Three QSFP+ transceivers plug in side by side. This part is the roof, outer sides and back of their shared metal cage, which also screens radio noise. 32,000 a year.

Datum: middle port's centre (x), port face (y), board face (z); mm.
- Transceivers: 18.35 x 8.5, at x-19/0/19, sliding on a floor strip 0.3 thick. Play 0.2 to 0.4.
- Each body must stop at y47.5, against its top edge.
- Latching shoulders rest at y17.6. The shell catches the outer two: z3.35 at the left side, z5.75 at the right. The transceiver's pull tab spreads the catches.
- Two inner walls, 0.3 thick, at x±9.5, have roof tabs 3 long at y8/30/52.
- Connectors behind the ports end at y57.4.
- Board 3.2 thick, holes 1.0 at x±28.5,y10/24/38/53. A second cage presses into the same holes from the other face.
- Panel window 58 x 10.2.

The catches must spring back after every transceiver and the pins must grip without solder, so I choose half-hard nickel silver, 0.3 mm. It needs no plating. A progressive die cuts and folds the whole shell.

The sides stand at x = ±28.5 and the roof's inner face at z = 9.1. With the inner walls, each port is 18.7 x 8.8 mm, which gives 0.35 and 0.3 mm of play. Outside, the shell measures 57.3 x 9.4 and passes the panel window.

Each side has one lanced flap, 10 mm long and bent in by 3.3°. Its tip stands 0.6 mm into the port at y = 17.6. Three tabs, 10 mm wide, drop 1.4 mm from the roof at y = 47.5 and catch the transceivers' top edges.

The pins reach 1.4 mm into the board. Two cages back to back use 2.8 of its 3.2 mm, so they never touch. A slit in each pin lets its 1.1 mm width spring into the 1.0 mm hole. The last 0.4 mm below the slit is solid and cannot spring: at 1.1 mm it would be 0.1 mm too wide and stand on the hole's rim. So each pin has its 1.1 mm only at the slit's middle, narrows to 0.9 mm at both ends of the slit, stays so up to the board's face, and ends 0.7 mm wide at the tip.

Six slots in the roof take the inner walls' tabs. The back folds down to the board behind the connectors.

The part in FreeCAD (millimetres):

```python
"""Cage shell. Roof, sides and back of three SFF-8436 ports; z = 0 is the board's face."""

from math import cos, radians
import FreeCAD as App
import Part
from FreeCAD import Vector

PORT_PITCH, PORT_H, CAGE_T = 19, 8.8, 0.3
PORT_XS = (-PORT_PITCH, 0, PORT_PITCH)
CAGE_W, CAGE_H = 3 * PORT_PITCH + CAGE_T, PORT_H + 2 * CAGE_T
STOP_Y, STOP_W, STOP_DROP = 47.5, 10, 1.4
CAGE_L = STOP_Y + 10.4 + 2 * CAGE_T
FLAP_TIP_Y, FLAP_L, FLAP_W, FLAP_RISE = STOP_Y - 29.9, 10, 1.9, 3.3
FLAP_ZS = (3.35, 5.75)
PIN_YS = (10, 24, 38, 53)
PIN_W = 1.1
PIN_L = 1.4
PIN_NECK, PIN_TIP = 0.9, 0.7  # widths at the eye's ends and at the tip
LOCK_YS, LOCK_W = (8, 30, 52), 3
RIGHT = 90
LEFT = -90
BELLY = 180


def lances(body, places, w, length, rise, t):
    """Tabs cut on three sides. A place is the root, in mid sheet; the tab runs along y and rises to z."""
    origin, y_axis = Vector(0, 0, 0), Vector(0, 1, 0)
    slot = Part.makeBox(w, length, t, Vector(-w / 2, 0, -t / 2))
    root = Part.makeCylinder(t / 2, w, Vector(0, 0, -w / 2)).rotated(origin, y_axis, 90)
    tab = Part.makeBox(w - 0.1, length, t, Vector(-(w - 0.1) / 2, 0, -t / 2))
    tab = tab.rotated(origin, Vector(1, 0, 0), rise)
    for point, turn in places:
        body = body.cut(slot.rotated(origin, y_axis, turn).translated(point))
        body = body.fuse(root.rotated(origin, y_axis, turn).translated(point))
        body = body.fuse(tab.rotated(origin, y_axis, turn).translated(point))
    return body


def flap(x, z, turn):
    return Vector(x, FLAP_TIP_Y - FLAP_L * cos(radians(FLAP_RISE)), z), turn


SHELL_FLAPS = [flap(-1.5 * PORT_PITCH, FLAP_ZS[0], RIGHT), flap(1.5 * PORT_PITCH, FLAP_ZS[1], LEFT)]
SHELL_STOPS = [(Vector(x, STOP_Y + CAGE_T / 2, CAGE_H - CAGE_T / 2), BELLY) for x in PORT_XS]
CAGE_WALL_END = CAGE_L - 2 * CAGE_T - 0.3


def cage_pins(xs):
    """Press-fit pins; the eye lets each one spring in its hole."""
    spots = [(x, y) for x in xs for y in PIN_YS]
    # In the board, a pin has its full width only at the eye's middle
    widths = [
        (PIN_W, CAGE_T),
        (PIN_W, 0),
        (PIN_NECK, 0),
        (PIN_NECK, -0.1),
        (PIN_W, -0.55),
        (PIN_NECK, -1),
        (PIN_TIP, -PIN_L),
    ]
    points = [Vector(-CAGE_T / 2, w / 2, z) for w, z in widths]
    points += [Vector(-CAGE_T / 2, -w / 2, z) for w, z in reversed(widths)]
    pin = Part.Face(Part.makePolygon(points + points[:1])).extrude(Vector(CAGE_T, 0, 0))
    eye = Part.makeBox(CAGE_T, 0.3, 0.9, Vector(-CAGE_T / 2, -0.15, -1))
    pin = pin.cut(eye)
    return [pin.translated(Vector(x, y, 0)) for x, y in spots]


def top_edges(box):
    return [e for e in box.Edges if e.CenterOfMass.z > box.BoundBox.ZMax - 0.01]


def side_bends(box):
    return [e for e in top_edges(box) if abs(e.CenterOfMass.x) > 1]


def back_bend(box):
    return [max(top_edges(box), key=lambda e: e.CenterOfMass.y)]


t, side, top = CAGE_T, 1.5 * PORT_PITCH, CAGE_H - CAGE_T / 2

# Roof and sides
roof = Part.makeBox(CAGE_W, CAGE_WALL_END, CAGE_H - t, Vector(-CAGE_W / 2, 0, t))
roof = roof.makeFillet(2 * t, side_bends(roof))
roof_inside = Part.makeBox(
    CAGE_W - 2 * t, CAGE_WALL_END, CAGE_H - 2 * t, Vector(-CAGE_W / 2 + t, 0, t)
)
roof_inside = roof_inside.makeFillet(t, side_bends(roof_inside))

# Back
back_corner = Vector(-CAGE_W / 2 + 2 * t, CAGE_WALL_END, 0)
back = Part.makeBox(CAGE_W - 4 * t, CAGE_L - CAGE_WALL_END, CAGE_H, back_corner)
back = back.makeFillet(2 * t, back_bend(back))
back_inside = Part.makeBox(
    CAGE_W - 4 * t, CAGE_L - t - CAGE_WALL_END, CAGE_H - t, back_corner
)
back_inside = back_inside.makeFillet(t, back_bend(back_inside))

locks = [
    Part.makeBox(
        t + 0.1,
        LOCK_W + 0.1,
        t,
        Vector(s * PORT_PITCH / 2 - (t + 0.1) / 2, y - (LOCK_W + 0.1) / 2, top - t / 2),
    )
    for s in (-1, 1)
    for y in LOCK_YS
]

shell = roof.cut(roof_inside).fuse(back.cut(back_inside))
shell = shell.multiFuse(cage_pins((-side, side)))
shell = shell.cut(Part.makeCompound(locks)).removeSplitter()
shell = lances(shell, SHELL_FLAPS, FLAP_W, FLAP_L, FLAP_RISE, t)
shell = lances(shell, SHELL_STOPS, STOP_W, STOP_DROP + t / 2, 90, t)

result = shell.removeSplitter()
Part.show(result)
```
